The front of a robot's head is what people look at. It needs a smooth dark face that hides the inside and lets a stereo depth camera see out.

Datum: the centre of the head's front recess.

- The recess is 128.8 × 62.8 mm with 16.4 mm corners, 2 mm deep. A ledge 3.4 mm wide runs round its floor.
- The camera is 90 × 25 mm, centred 12 mm below the datum. Its front is 1 mm behind the recess's floor.
- Its lenses are 8 mm across, sit 1 mm deep in its front, and lie between 36 mm left and 37 mm right of the middle.
- They must see at least 45° off their axes, with no loss of infrared light.
- The head tilts slowly; there is no other load.
- Fingerprints get wiped off.
- 100 a year.

A flat glossy plate calls for dark acrylic sheet. Laser cutting leaves a clean edge and needs no tool. It also leaves stress in that edge, which an alcohol wipe can turn into cracks, so the cut plates are annealed for two hours at 80 °C and cooled slowly. Fingerprints come off with soapy water.

The plate is 2 mm thick, so it lies flush with the head's rim. Its outline is 128.3 × 62.3 mm with 16.15 mm corners: a gap of 0.25 mm all round, and about 3 mm of ledge left for glue.

Looking through tinted acrylic would cost the camera light and add reflections, so there is a real opening. It is 86 × 18 mm with 8 mm corners, 12 mm below the centre. That is smaller than the camera's 90 × 25 mm front, so the camera's own edge stays hidden. The outermost lens edge is 6 mm from the opening's end and 5 mm from its long sides. With 4 mm from lens to outer surface, the view is clear to about 51°.

CAD program (CadQuery, mm):

```python
"""Head face. The origin lies on the head's tilt axis: the centre of the recess's floor is at (0, -76, 109), and the face looks toward -y."""

import cadquery as cq

HEAD_W, HEAD_H, HEAD_R, HEAD_Z, HEAD_Y = 132, 66, 18, 109, (-78, -17, 6)  # face, seam, back
HEAD_CAMERA_Z = 97
FACE_T = 2


def block(width, height, r, z):
    """A plate as thick as the face, centred at height z, with the edges along y rounded."""
    return (
        cq.Workplane("XZ", origin=(0, HEAD_Y[0] + FACE_T, z))
        .rect(width, height)
        .extrude(FACE_T)
        .edges("|Y")
        .fillet(r)
    )


inset = 1.85
part = block(HEAD_W - 2 * inset, HEAD_H - 2 * inset, HEAD_R - inset, HEAD_Z)
part = part.cut(block(86, 18, 8, HEAD_CAMERA_Z))

result = part
```
